A cuticle nipper needs one spring that opens its handles after each snip and can be turned half a turn, by hand, to lie out of the way.

It sits on a flat on one handle. Measure x from its rivet's axis along the flat, toward the pivot at work and toward the handle's end when parked, and z off it.

- **Rivet:** 2.5 mm shoulder, 4 mm head; the shoulder's length will suit your thickness.
- **Recesses:** at x = ±9.5 mm, cones 1.6 mm across and 0.48 mm deep, to hold either position.
- **At work:** the pivot is at x = 41.2, z = -2.6. With the jaws shut, the other handle's face runs from (18.4, 17.4) to (27.2, 5.2) to (33.4, 2.6), its corner rounded to 22 mm. Push until the handles have opened about 13°.
- **Parked:** the spring's own handle rises from x = 11 to z = 6.4 at x = 31.3.

Shutting the jaws may take 8 N, 60 mm behind the pivot. Life is a million snips, with steam at 134 °C. Stay within the handle's 6 mm depth. We need 100,000 a year.

One piece must push, slide and latch, so I make it from full-hard 301 stainless strip, 0.6 mm thick, pierced, embossed and bent in a progressive die.

The strip is 5 mm wide at the seat. From x = 9.5 mm the arm tapers to 2 mm at the knee, which spreads the bending along it. The arm rises at 25° for 19 mm. The 4.9 mm toe turns back by 44°, so first its end and then the rounded knee slides on the other handle. When parked, the toe's end comes down at x = 31.3, z = 6.4, on its own handle. I estimate 635 MPa at the root with the jaws shut, against a yield of 965 MPa; life needs testing.

The inside bend radii are 24 mm at the root and 5 mm at the knee, over eight thicknesses, which suits hard strip.

A 2.6 mm hole turns freely on the rivet. The tail carries a pip 0.5 mm high with 45° flanks, 9.5 mm from the axis. The tail is made flat and sits lifted by 3.5°, so it presses the pip into either recess.

CAD program (CadQuery, mm):

```python
"""Leaf spring."""

from math import cos, radians, sin, tan
import cadquery as cq

LEAF_T = 0.6
LEAF_W, TOE_W, LEAF_CORNER = 5, 2, 0.9  # the arm tapers, so that it bends evenly
TAIL_AT, TAIL_L, TAIL_ANGLE = 4, 7.7, 3.5  # as it sits: the tail is made flat, so it presses its pip on the handle
PIP_AT, PIP_D, PIP_H = 5.5, 1, 0.5  # along the tail; it clicks into a recess, parked and at work
ROOT_AT, ARM_L, ARM_ANGLE, ROOT_R = 9.5, 19, 25, 24
TOE_L, TOE_ANGLE, TOE_R = 4.9, 44, 5
LEAF_HOLE = 2.6


def step(start, length, angle):
    """The point at a length and an angle from another."""
    return start[0] + length * cos(radians(angle)), start[1] + length * sin(radians(angle))


PIP = cq.Location((-TAIL_AT, 0, 0), (0, 1, 0), TAIL_ANGLE) * cq.Location((-PIP_AT, 0, 0))


def leaf_path():
    """Corners of the leaf's underside, in x and z from the rivet: tail to toe."""
    knee = step((ROOT_AT, 0), ARM_L, ARM_ANGLE)
    return [step((-TAIL_AT, 0), TAIL_L, 180 - TAIL_ANGLE), (-TAIL_AT, 0), (ROOT_AT, 0), knee, step(knee, TOE_L, ARM_ANGLE - TOE_ANGLE)]


def draw_side(sketch, points):
    """Lines joined by tangent arcs, on from the first of the points."""
    for bend_start, bend_end in zip(points[1:-1:2], points[2:-1:2]):
        sketch = sketch.lineTo(*bend_start).tangentArcPoint(bend_end, relative=False)
    return sketch.lineTo(*points[-1])


path = leaf_path()
start, knee, end = path[0][0] - 1, path[-2][0], path[-1][0] + 1

# ends of the straight lengths, each with its direction
angles = (-TAIL_ANGLE, 0, ARM_ANGLE, ARM_ANGLE - TOE_ANGLE)
radii = (ROOT_R + LEAF_T, ROOT_R + LEAF_T, TOE_R)
ends = [(path[0], angles[0])]
for corner, before, after, radius in zip(path[1:-1], angles, angles[1:], radii):
    setback = radius * tan(radians(abs(after - before) / 2))
    ends += [(step(corner, -setback, before), before), (step(corner, setback, after), after)]
ends.append((path[-1], angles[-1]))
underside = [point for point, angle in ends]
upside = [step(point, LEAF_T, angle + 90) for point, angle in reversed(ends)]

profile = draw_side(cq.Workplane("XZ").moveTo(*underside[0]), underside)
profile = draw_side(profile.lineTo(*upside[0]), upside).close()

plan = (
    cq.Workplane("XY")
    .polyline([(start, 0), (start, LEAF_W / 2), (ROOT_AT, LEAF_W / 2), (knee, TOE_W / 2), (end, TOE_W / 2), (end, 0)])
    .mirrorX()
    .extrude(ARM_L, both=True)
)

leaf = (
    profile.extrude(LEAF_W, both=True)
    .intersect(plan)
    .faces("<X or >X")
    .edges("not |Y")
    .fillet(LEAF_CORNER)
    .cut(cq.Workplane("XY").circle(LEAF_HOLE / 2).extrude(2 * LEAF_T, both=True))
)

# embossed pip, and the hollow that it leaves
cone = cq.Solid.makeCone(PIP_D / 2, PIP_D / 2 + PIP_H, PIP_H)
leaf = leaf.union(cq.Workplane(obj=cone.moved(PIP * cq.Location((0, 0, -PIP_H)))))
leaf = leaf.cut(cq.Workplane(obj=cone.moved(PIP * cq.Location((0, 0, LEAF_T - PIP_H)))))

result = leaf
```
